A satellite's folding sunshade has two flat wings that meet like a roof. This part is the ridge that joins them to the shade's arm. Two a year.

Datum: middle of the ridge's upper face at its inner end; distances run outward.

- Wings: 8.8 mm thick, sloping 42 degrees down from two lines 80 mm apart. Each has a solid root strip from 4 to 32 mm down the slope, and nine M3 screws 18 mm down, every 105 mm from 224 to 1,064.
- Arm: three M5 screws from below, on the centreline at 253, 315 and 377.
- Launch support: it meets the upper face at 562, with two locating cones, 8 mm across, at +/-26. An M8 x 0.75 tensioner on the centreline pulls with 2 kN.
- Launch bends the ridge with 70 N m at 562.
- The inner end strikes a stop when the shade opens.
- Dark surface; vacuum.

The wings already fix a roof shape, and that shape is stiff, so one folded sheet does the whole job. I take 3 mm 5052, laser-cut and folded twice by 42 degrees over a 4 mm inside radius.

The flat is 80 mm wide and the eaves reach 36 mm down the slope, which carries the wings' root strips over their full width. Three millimetres give the M3 screws one diameter of thread, so no nuts are needed along the eaves.

The weakest section is at the tie, where three holes take 24 mm out of the flat. It keeps about 23,100 mm4, so 70 N m give 70,000 x 18.1 / 23,100 = 55 MPa, against a yield near 190. The cone holes are 8.1 mm, a close fit that takes side loads.

The roof is 1,099 mm long. Its outer end has a lip turned down 20 mm. The piece is painted black, with its threads and cone holes masked: a coat of 0.03 to 0.05 mm would take 0.06 to 0.1 mm off each hole, and the cones have only 0.1 mm of play.

CAD program (build123d, mm):

```python
"""Spine. The origin is the middle of the upper face at the inner end; z runs outward along the ridge, and y is up.

Constants such as Y_TIE and Z_SPINE are places on the whole satellite, where z is up and -y is outward; SPINE_AT is the spine's place there.
"""

import math
from collections import namedtuple
from build123d import *

Arc = namedtuple("Arc", "x y")  # in an outline: the point that an arc between its neighbours passes through
CLEAR = {3: 3.4, 4: 4.5, 5: 5.5, 6: 6.6}  # clearance holes
DOWN = (Align.CENTER, Align.CENTER, Align.MAX)
UP = (Align.CENTER, Align.CENTER, Align.MIN)
X, Y, Z = Vector(1, 0, 0), Vector(0, 1, 0), Vector(0, 0, 1)
SIDES = (-1, 1)


def sin(angle):
    return math.sin(math.radians(angle))


def cos(angle):
    return math.cos(math.radians(angle))


def tan(angle):
    return math.tan(math.radians(angle))


BEND_R = 2
MEMBER_R = 4
X_SHADE = 185
Y_HINGE = -372
Z_SPINE, SPINE_Y, SPINE_HALF, SPINE_FLANGE, SPINE_T, ROOF = 1548, (-536, -1635), 40, 36, 3, 42
WING_SKIN, WING_CORE = 0.4, 8
WING_SCREW_S, WING_SCREW_Y = 18, range(-760, -1601, -105)
ARM_SLOPE = 14.5
ARM_ENDS = (27, 448)
SOCKET = 28
SHOE_STATIONS = (10, 72, 134)
Y_TIE = -1098
CONE_X = 26
REST_CONE = (8, 5, 6, 12)


def at(point, axis=Z):
    return Plane(tuple(point), z_dir=tuple(axis)).location


def within(place, places):
    return [place.inverse() * p for p in places]


def setback(angle, t, radius=BEND_R):
    return (radius + t) * tan(abs(angle) / 2)


def sketch(plane, points):
    """A closed outline. A point is (x, y), (x, y, corner radius) or an Arc."""
    with BuildSketch(plane) as face:
        with BuildLine():
            for before, point, after in zip(points[-1:] + points, points, points[1:] + points[:1]):
                if isinstance(point, Arc):
                    ThreePointArc(before[:2], tuple(point), after[:2])
                elif not isinstance(after, Arc):
                    Line(point[:2], after[:2])
        make_face()
        for point in points:
            if len(point) == 3:
                fillet(face.vertices().sort_by_distance((*point[:2], 0))[0], point[2])
    return face.sketch


def box(x0, x1, y0, y1, *radius):
    return [(x0, y0, *radius), (x1, y0, *radius), (x1, y1, *radius), (x0, y1, *radius)]


def plate(plane, points, t, mode=Mode.ADD):
    extrude(sketch(plane, list(points)), amount=t, dir=plane.z_dir, mode=mode)


def rods(places, d, length, mode=Mode.ADD, align=UP):
    with Locations(*places):
        Cylinder(d / 2, length, align=align, mode=mode)


def holes(places, d, depth):
    rods(places, d, depth, Mode.SUBTRACT, DOWN)


def fold(plane, a, b, angle, t, radius=BEND_R):
    """Bends the sheet on plane along its edge a to b (metal on the left), up for a positive angle. Gives the flange's plane: x from b to a, y away from the bend."""
    a, b = (plane.from_local_coords((*p, 0)) for p in (a, b))
    along, up = (a - b).normalized(), plane.z_dir
    centre = b + up * (t + radius if angle > 0 else -radius)
    axis = Axis(centre, along if angle > 0 else -along)
    revolve(sketch(Plane(b, along, along.cross(up)), box(0, (a - b).length, 0, t)), axis, abs(angle))
    return Plane(centre + (b - centre).rotate(axis, abs(angle)), along, up.rotate(axis, abs(angle)))


def flange(plane, a, b, angle, t, reach, mitre=0, radius=BEND_R):
    """A straight flange, reach wide over the outside."""
    length, flat = math.dist(a, b), reach - setback(angle, t, radius)
    leaf = fold(plane, a, b, angle, t, radius)
    plate(leaf, [(0, 0), (length, 0), (length - mitre, flat), (mitre, flat)], t)
    return leaf


def strip(plane, points, t, radius, length):
    """Sheet folded along a line of points, with the metal on the line's left."""
    points = [Vector(*p) for p in points]
    ways = [(b - a).normalized() for a, b in zip(points, points[1:])]
    right, left = [], []
    for point, before, after in zip(points, ways[:1] + ways, ways + ways[-1:]):
        inner, bend = point + Z.cross(before + after) * (t / (1 + before.dot(after))), before.cross(after).Z
        right.append((point.X, point.Y, radius + t * (bend > 0))[:3 if bend else 2])
        left.append((inner.X, inner.Y, radius + t * (bend < 0))[:3 if bend else 2])
    plate(plane, right + left[::-1], length)


SPINE_AT = Plane((X_SHADE, SPINE_Y[0], Z_SPINE), X, -Y).location
WING_AT = [Plane((X_SHADE + side * SPINE_HALF, 0, Z_SPINE), (side * cos(ROOF), 0, -sin(ROOF)), (side * sin(ROOF), 0, cos(ROOF))).location for side in SIDES]
WING_T = 2 * WING_SKIN + WING_CORE
WING_SCREWS = [wing * Pos(WING_SCREW_S, side * y, WING_T) for wing, side in zip(WING_AT, SIDES) for y in WING_SCREW_Y]
SHOE_Y = Y_HINGE - (ARM_ENDS[1] - SOCKET) * cos(ARM_SLOPE)
SHOE_SCREWS = [at((X_SHADE, SHOE_Y - y, Z_SPINE - SPINE_T), -Z) for y in SHOE_STATIONS]
TENSIONER_AT = at((X_SHADE, Y_TIE, Z_SPINE - SPINE_T), -Z)

eaves = (SPINE_HALF + SPINE_FLANGE * cos(ROOF), -SPINE_FLANGE * sin(ROOF))
length, lip = SPINE_Y[0] - SPINE_Y[1], SPINE_HALF - 6
with BuildPart() as part:
    strip(Plane.XY, [eaves, (SPINE_HALF, 0), (-SPINE_HALF, 0), (-eaves[0], eaves[1])], SPINE_T, MEMBER_R, length)
    flange(Plane((0, -SPINE_T, 0), -X, Y), (lip, length), (-lip, length), -90, SPINE_T, 20, radius=MEMBER_R)
    holes(within(SPINE_AT, [TENSIONER_AT]), 8, SPINE_T)
    holes(within(SPINE_AT, [Pos(X_SHADE + side * CONE_X, Y_TIE, Z_SPINE) for side in SIDES]), REST_CONE[0] + 0.1, SPINE_T)
    holes(within(SPINE_AT, SHOE_SCREWS), CLEAR[5], SPINE_T)
    holes(within(SPINE_AT, WING_SCREWS), 3, WING_T + SPINE_T)

result = part.part
```
